A drone's camera gimbal hangs on four rubber dampers. This plate holds their upper ends under the belly. Datum: the gimbal's vertical axis; y aft.

1. Dampers: necks 12 mm across, which button into holes at x = ±84, y = ±68.
2. Fixing points on the aircraft, all in one plane: 8 mm pilots at x = ±80, y = -46 and -18; flat ends for M4 screws at x = ±80, y = 50.
3. The landing gear's clamps, 16 x 40 mm, are screwed up against the plate's underside at x = ±80, y = -32, onto the same pilots.
4. A cable connector hangs from the belly at x = 0, y = 62; leave a 24 mm circle free.
5. Load: a gimbal of up to 75 N in flight; 2.6 kg at 10 g in a hard landing.
6. Outdoors, in rain. Light. 100 a year.

All the neighbours lie in one plane, so a flat sheet will do: 2 mm 6061-T6, laser-cut, deburred and anodised.

Strength comes from having the fixing points close to the dampers. A hard landing pulls 64 N on each damper. At the rear the eye is 18 mm from its screw, and the rail there keeps 12.7 mm of width beside the hole. That gives about 140 MPa, against a yield of 276, before counting the diagonal arm that also meets the eye.

The outline is a cross with 16 mm arms to the four eyes, joined by a front deck and two side rails that take in the six fixing points. Between the rear arms it stays open, which leaves the connector free. The holes for the pilots are 8.3 mm, for easy stacking. A 48 mm hole in the centre and two of 18 mm in the front deck save weight.

The model, in build123d:

```python
"""Upper damping plate. Screwed to six hardpoints, two of them beside its rear eyes."""

import math
from build123d import *

SIDES = (-1, 1)
CLEAR = {2: 2.4, 2.5: 2.9, 3: 3.4, 4: 4.5}  # clearance holes
GEAR_Y = -62
ARCH_Y = 112
CLAMP_X = 80
CLAMP_PITCH = 28
BELLY_PLATE_T = 2
PILLAR_Y = -92
POINT_PILOT_D = 8
GIMBAL_Y = -142
DAMPERS = [(s * 84, t * 68) for t in SIDES for s in SIDES]
DAMPER_NECK = 12


def rounded_outline(corners, plane=Plane.XY):
    """A polygon from (x, y, corner radius) points."""
    with BuildSketch(plane) as face:
        Polygon(*[c[:2] for c in corners], align=None)
        for x, y, radius in corners:
            if radius:
                fillet(face.vertices().sort_by_distance((x, y, 0))[0], radius)
    return face.sketch


def both_halves(right):
    """An outline that is symmetric about x = 0, from its right half."""
    return right + [(-p[0], *p[1:]) for p in reversed(right) if p[0]]


ARCH_YS = {"Front": GEAR_Y - ARCH_Y, "Rear": GEAR_Y + ARCH_Y}
CLAMPS = {end: [(s * CLAMP_X, y) for s in SIDES] for end, y in ARCH_YS.items()}
POINTS = {end: [(x, y + t * CLAMP_PITCH / 2) for x, y in spots for t in SIDES] for end, spots in CLAMPS.items()}
POINTS["Payload"] = [(s * CLAMP_X, PILLAR_Y) for s in SIDES]


def cross_outline(hub, arm, eye):
    """A hub with four arms that end in eyes at the dampers."""
    with BuildSketch() as cross:
        Circle(hub)
        for x, y in DAMPERS[2:]:
            Rectangle(2 * math.hypot(x, y), arm, rotation=math.degrees(math.atan2(y, x)))
        fillet([v for v in cross.vertices() if math.hypot(v.X, v.Y) < hub + 1 and abs(v.Y) > 1], 12)
        with Locations(*DAMPERS):
            Circle(eye)
    return cross.sketch


with BuildPart() as plate:
    with BuildSketch() as outline:
        add(cross_outline(42, 16, 12))
        add(rounded_outline(both_halves([(26, -72, 30), (46, -58, 20), (90, -70, 0), (91, -9, 0), (90, DAMPERS[-1][1], 0), (73, 60, 0), (73, -9, 8), (30, -9, 0)])))  # front deck and side rails
        corners = [outline.vertices().sort_by_distance((s * x, y, 0))[0] for s in SIDES for x, y in ((41, -9), (73, 49))]  # of the windows beside the rails
        fillet(corners, 5)
        with Locations(*[(s * 52, -25) for s in SIDES]):
            Circle(9, mode=Mode.SUBTRACT)
    extrude(amount=BELLY_PLATE_T)
    Hole(24)
    with Locations(*DAMPERS):
        Hole(DAMPER_NECK / 2)
    for end, diameter in (("Front", POINT_PILOT_D + 0.3), ("Payload", CLEAR[4])):
        with Locations(*[(x, y - GIMBAL_Y) for x, y in POINTS[end]]):
            Hole(diameter / 2)

result = plate.part
```
